- Slide bearing and end stop in a telescopic handle, at the top of a rectangular aluminium tube.
- Datum: the tube's top end, z up.
- Tube: 23 x 20 mm outside, 20.6 x 17.6 inside, with an 8.1 mm hole in each of the two faces 23 mm apart, at z -14.
- A tube of 18 x 15 mm slides through it. That tube is put in last, from below.
- Fully drawn out, a plug on the inner tube stops against its foot at z -30 and pulls upward with 165 N, half the loaded machine's weight.
- Pushed down, the 23 x 20 mm tube slides through a collar with an opening of 23.2 x 20.2 mm. This part must not pass the collar, and so stops the tube.
- Dusty; nobody will oil it.
- 4,800 a year.

Nylon slides on aluminium without oil, so the guide is moulded in PA6. Its bore is 0.2 mm larger than the sliding tube at the top and widens downward with the draft.

The guide has to go in from above and then resist 165 N upward. Two tongues, cut free by slits, carry catches that snap into the tube's holes. To pass the tube's end, a tongue bends inward by 0.8 mm at its catch's upper edge, 9 mm below its root. At 1.1 mm thick, that strains it by about 1.5 × 1.1 × 0.8 / 9² = 1.6%, which nylon takes easily. When the inner tube arrives, it leaves only about 0.26 mm behind the tongues, so the catches can no longer let go. No screw or glue is needed.

The catches bear on 2 × 8 × 0.8 = 12.8 mm², or 13 MPa. Their lower halves slope for entry; the upper halves are square.

A 3 mm lip, 24 x 21 mm, rests on the tube's end and is too large for the collar below.

The model, in FreeCAD:

```python
"""Middle guide."""

from math import radians, tan
import FreeCAD as App
import Part
from FreeCAD import Vector

DRAFT = 1
MIDDLE = (23, 20, 1.2, 2.5)
INNER = (18, 15, 1, 2)
GUIDE_L = 30
GUIDE_LIP = 3
CATCH_D = 8
CATCH_Z = -14
CATCH_BITE = 0.8
TONGUE_W = 10


def slope(angle):
    return tan(radians(angle))


Y = Vector(0, 1, 0)
Z = Vector(0, 0, 1)
SIDES = (-1, 1)


def rectangle(w, d, z, corner=0, at=(0, 0)):
    """A wire round a centred rectangle at height z, with rounded corners if asked."""
    x, y = w / 2 - corner, d / 2 - corner
    centres = [Vector(at[0] + i * x, at[1] + j * y, z) for i, j in ((1, 1), (-1, 1), (-1, -1), (1, -1))]
    if not corner:
        return Part.makePolygon(centres + centres[:1])
    arcs = [Part.makeCircle(corner, c, Z, 90 * n, 90 * n + 90) for n, c in enumerate(centres)]
    edges = []
    for n, arc in enumerate(arcs):
        following = arcs[(n + 1) % 4]
        edges += [arc, Part.makeLine(arc.Vertexes[-1].Point, following.Vertexes[0].Point)]
    return Part.Wire(edges)


def taper(size, z0, z1, corner=0, draft=DRAFT, at=(0, 0)):
    """A block of that size at z0, which narrows by its draft on the way to z1."""
    wires = []
    for z in (z0, z1):
        less = abs(z - z0) * slope(draft)
        wires.append(rectangle(size[0] - 2 * less, size[1] - 2 * less, z, corner - less if corner else 0, at))
    return Part.makeLoft(wires, True, True)


def bore_of(tube):
    return tube[0] - 2 * tube[2], tube[1] - 2 * tube[2]


def guide(tube, slider):
    """Lies in the top of a tube; the next tube slides in it with 0.2 of play, and its plug stops against it."""
    w, d = bore_of(tube)
    body = taper((w - 0.04, d - 0.04), 0, -GUIDE_L, tube[3] - tube[2], 0.55)
    lip = taper((tube[0] + 1, tube[1] + 1), 0, GUIDE_LIP, tube[3] + 0.5, 2)
    bore = taper((slider[0] + 0.2, slider[1] + 0.2), GUIDE_LIP, -GUIDE_L, slider[3] - 0.6, -0.55)
    return body.fuse(lip).removeSplitter().cut(bore).removeSplitter()


def make_middle_guide():
    """Two slit tongues snap into the empty tube; the inner tube then stands behind them and locks them there."""
    side = bore_of(MIDDLE)[0] / 2
    catch = Part.makeCylinder(CATCH_D / 2, 0.6 + CATCH_BITE)
    catch.Placement = App.Placement(Vector(side - 0.6, 0, CATCH_Z), App.Rotation(Y, 90))
    ramp = Part.makeBox(CATCH_D, 2 * CATCH_D, 2 * CATCH_D, Vector(0, -CATCH_D, -CATCH_D))
    ramp.Placement = App.Placement(Vector(side + CATCH_BITE, 0, CATCH_Z), App.Rotation(Y, 16))
    catch = catch.cut(ramp)
    part = guide(MIDDLE, INNER)
    part = part.multiFuse([catch, catch.rotated(Vector(0, 0, 0), Z, 180)]).removeSplitter()
    slits = [taper((MIDDLE[0] + 2, 0.8), -1, -GUIDE_L - 1, draft=-0.55, at=(0, way * (TONGUE_W / 2 + 0.7))) for way in SIDES]
    return part.cut(slits).removeSplitter()


result = make_middle_guide()
Part.show(result)
```
